- Carries one roller of an eight-roller tube pump between the rotor's two flanges.
- Datum: the roller's middle; distances along the axle in mm.
- Flanges: inner faces at ±7.5, each 2.5 thick with a 2 mm hole.
- Two ball bearings, 3 bore and 3 wide, sit in the roller from ±3.95 to ±6.95. Their inner rings are 4.3 outside.
- The roller must stay between the flanges without rubbing them, and the axle must slip into place by hand at assembly.
- Load across the axle: 87 N running; 254 N if a hard lump passes under one roller.
- Rotor speed up to 600 rpm.
- Leaks of reagent and washing water reach it.
- Quantity: 2,400 a year.

Shoulders do all the locating, so the axle needs no clips or screws. It is turned complete from 303 bar, which suits 2,400 small stepped pieces and resists the leaks.

The middle is 4 mm in diameter and 7.7 mm long. It touches only the bearings' inner rings, with 0.1 mm free at each end. The next step, 2.98 mm in diameter, slips into the bearings and ends 0.1 mm short of each flange. The ends are 1.98 mm for the 2 mm holes and stop just inside the flanges' outer faces, with 0.3 mm chamfers to find the holes.

The thin ends are the weak place. A lump at mid-length puts 127 N on each, about 1.15 mm from the shoulder: 146 N·mm on 0.76 mm³, or 190 MPa. That is close to the yield of annealed 303, and a lump off centre gives more, so a jam may bend an axle. Running load gives about a third of it.

The part in FreeCAD (millimetres):

```python
"""Roller axle. About its middle. It slips into the bearings and the flanges, and its shoulders locate them."""

import FreeCAD as App
import Part
from FreeCAD import Vector

ROLLER_L = 13.9
ROTOR_L = 20
FLANGE_T = 2.5
SMALL_BEARING = (3, 4.3, 7, 3)
AXLE_HOLE = 2
AXLE_FLOAT = 0.2
AXLE_MIDDLE_D = 4
SLIP = 0.02
AXLE_STEPS = [(ROLLER_L - AXLE_FLOAT) / 2 - SMALL_BEARING[3], (ROTOR_L - AXLE_FLOAT) / 2 - FLANGE_T, (ROTOR_L - AXLE_FLOAT) / 2]  # from its middle


def turned(*outline):
    """A round piece from its (radius, z) outline."""
    points = [Vector(r, 0, z) for r, z in outline]
    profile = Part.Face(Part.makePolygon(points + points[:1]))
    return profile.revolve(Vector(0, 0, 0), Vector(0, 0, 1), 360)


radii = [d / 2 for d in (AXLE_MIDDLE_D, SMALL_BEARING[0] - SLIP, AXLE_HOLE - SLIP)]
half = [(radii[0], AXLE_STEPS[0]), (radii[1], AXLE_STEPS[0]), (radii[1], AXLE_STEPS[1]), (radii[2], AXLE_STEPS[1]),
        (radii[2], AXLE_STEPS[2] - 0.3), (radii[2] - 0.3, AXLE_STEPS[2]), (0, AXLE_STEPS[2])]

result = turned(*half, *((r, -z) for r, z in reversed(half)))
Part.show(result)
```
